Rotor booms hang under a drone's wing and come off for transport. Design the upper half of the clamp that holds one; two clamps, 443 mm apart, carry each boom.

Datum: boom axis, z up.

- Boom: 82.55 mm diameter.
- Lower half: pulled up by four M6 screws, 55 mm to each side and 8 mm fore and aft of the middle.
- Wing: two ribs with faces 50 mm apart, centred over the boom. Two M6 bolts cross them at z = 63, 8.5 mm fore and aft.
- The wing's skin lies at z = 45 to 49, with an opening 59.8 mm wide and 37 mm long.
- At the rear clamp an M6 screw from above must enter the boom's top, to stop it turning.

With one rotor pulling alone, a clamp takes 1,400 N upward. Yearly need: 160.

I mill one piece from 6061-T6 plate for both positions. The front one simply leaves its pin hole unused.

It is 32 mm long, which passes the 37 mm skin opening. A tongue 49.8 mm wide rises between the ribs to z = 75, and the two M6 bolts cross it in 6.6 mm holes. Each bolt carries 700 N, shared by two ribs.

The bore matches the boom, with a 5 mm ring round it. The lower face stops 0.5 mm above the axis, so the halves grip the tube before they meet. The ears are 16 mm thick and tapped M6, which spares loose nuts under the wing.

The pin hole runs down the middle: plain for 18 mm, then tapped through to the bore. Two 14 mm holes lighten the tongue. Even there about 670 mm² remain, so 1,400 N gives under 3 MPa. Fillets of 6.5 mm join ring, ears and tongue.

The part in CadQuery (millimetres):

```python
"""Saddle. The boom's axis is z, and y is up; the tongue stands between the wing's twin ribs."""

import math
import cadquery as cq

BOOM_D = 82.55
SADDLE_THICK = 32
SADDLE_RING = 5
SADDLE_EAR = 62
SADDLE_BOLT = (8, 55)
TONGUE = 49.8
TONGUE_TOP = 75
TONGUE_BOLT = (8.5, 63)
CLAMP_GAP = 0.5
SADDLE_NUT = 16
PIN_PLAIN = 18
TONGUE_HOLES = ([(-13.5, 50), (13.5, 50)], 14)  # they lighten it


def drill_point(d, depth):
    """A drilled hole down from the tongue's top, with the drill's cone under its depth."""
    return (
        cq.Workplane("XY", origin=(0, TONGUE_TOP, 0))
        .polyline([(0, 0), (d / 2, 0), (d / 2, -depth), (0, -depth - 0.3 * d)])
        .close()
        .revolve(360, (0, 0), (0, 1))
    )


def clamp(ear):
    """Half a clamp round the boom, with its ears."""
    ring = BOOM_D / 2 + SADDLE_RING
    upright = (True, False, True)
    body = (
        cq.Workplane("XY")
        .circle(ring)
        .extrude(SADDLE_THICK / 2, both=True)
        .union(cq.Workplane("XY").box(2 * SADDLE_EAR, ear + CLAMP_GAP, SADDLE_THICK, centered=upright))
        .union(cq.Workplane("XY").box(TONGUE, TONGUE_TOP, SADDLE_THICK, centered=upright))
        .cut(cq.Workplane("XY").box(200, 200, 200).translate((0, CLAMP_GAP - 100, 0)))
    )
    return (
        body.edges("|Z")
        .filter(lambda e: e.Center().y > 1 and abs(math.hypot(e.Center().x, e.Center().y) - ring) < 0.01)
        .fillet(6.5)
        .cut(cq.Workplane("XY").circle(BOOM_D / 2).extrude(SADDLE_THICK, both=True))
    )


clamp_bolts = (
    cq.Workplane("XZ")
    .rarray(2 * SADDLE_BOLT[1], 2 * SADDLE_BOLT[0], 2, 2)
    .circle(6 / 2)
    .extrude(60 / 2, both=True)
)
tongue_bolts = (
    cq.Workplane("YZ")
    .pushPoints([(TONGUE_BOLT[1], way * TONGUE_BOLT[0]) for way in (-1, 1)])
    .circle(6.6 / 2)
    .extrude(TONGUE, both=True)
)
tongue_holes = (
    cq.Workplane("XY")
    .pushPoints(TONGUE_HOLES[0])
    .circle(TONGUE_HOLES[1] / 2)
    .extrude(SADDLE_THICK, both=True)
)

saddle = (
    clamp(SADDLE_NUT)
    .cut(clamp_bolts)
    .cut(tongue_bolts)
    .cut(tongue_holes)
    # the pin screw, which keeps the boom from turning
    .cut(drill_point(6.6, PIN_PLAIN))
    .cut(cq.Workplane("XZ").circle(6 / 2).extrude(-TONGUE_TOP))
)

result = saddle
```
